- **Job:** carries the sliding rear bearing of a servo motor inside a die-cast aluminium shield.
- **Shield:** bore 58 mm (-0.012 / +0.018), 21.5 mm deep from the hub's face to its floor. The hub is 66 mm outside at its face. Datum: the hub's face.
- **Bearing:** 52 mm outside, 15 wide, front face at 2 mm. It moves about 0.2 mm along the axis as the motor warms.
- **Spring:** a wave washer, 51.6 x 43.5 mm, sits behind the bearing's outer ring. In a 2.4 mm gap it pushes with 100 N and needs a backing.
- **Shaft:** a circlip 33 mm across turns behind the bearing.
- **Load:** about 160 N radial at 3,500 rpm.
- **Heat:** the shield can reach 135 °C; the piece must not come loose.
- **Quantity:** 3,000 a year.

A ring that slides under load needs a hard, smooth bore that keeps its size with the bearing, so the sleeve is steel: C45, turned.

Heat decides the outside. From 20 to 135 °C the aluminium bore gains about 0.07 mm on the steel. I turn the sleeve to 58.09 mm, +0.03 / 0, which makes it 0.072 to 0.132 mm tight when cold. The loosest pair only just grips at 135 °C.

Pressing in closes the bore by about 0.03 mm, so it is turned to 52.05 and ends near 52.02, a sliding fit. The wall is 3 mm.

The bore runs 19.4 mm deep: 2 to the bearing, 15 for it and 2.4 for the spring. The remaining 2.1 mm is a lip that backs the spring. Its 42 mm hole is smaller than the spring's 43.5, so the spring rests on its full width, and still clears the circlip. A 1 mm chamfer leads the sleeve into the shield.

CAD program (CadQuery, mm):

```python
"""Bearing sleeve. The steel seat that the rear bearing slides in, with a lip for the wave spring"""

import cadquery as cq

SLEEVE_FIT = 0.09
LEAD_IN = 0.5
REAR_OD = 52
REAR_W = 15
REAR_AT = 284
WAVE_GAP = 2.4
SLEEVE_OD, SLEEVE_AT, SLEEVE_L, SLEEVE_LIP_D = 58, 282, 21.5, 42

SLEEVE_DEPTH = REAR_AT + REAR_W + WAVE_GAP - SLEEVE_AT
SLEEVE_FIT_D, SLEEVE_BORE, SLEEVE_LEAD_IN = SLEEVE_OD + SLEEVE_FIT, REAR_OD + 0.05, 1  # the bore closes by 0.03 as the sleeve is pressed in
SLEEVE_BORE_PROFILE = [
    (SLEEVE_BORE / 2 + LEAD_IN, 0),
    (SLEEVE_BORE / 2, SLEEVE_LEAD_IN),
    (SLEEVE_BORE / 2, SLEEVE_DEPTH),
    (SLEEVE_LIP_D / 2, SLEEVE_DEPTH),
    (SLEEVE_LIP_D / 2, SLEEVE_L),
]

r = SLEEVE_FIT_D / 2
sleeve = (
    cq.Workplane("XZ")
    .polyline([*SLEEVE_BORE_PROFILE, (r - SLEEVE_LEAD_IN, SLEEVE_L), (r, SLEEVE_L - SLEEVE_LEAD_IN), (r, 0)])
    .close()
    .revolve(360, (0, 0, 0), (0, 1, 0))
)

result = sleeve
```
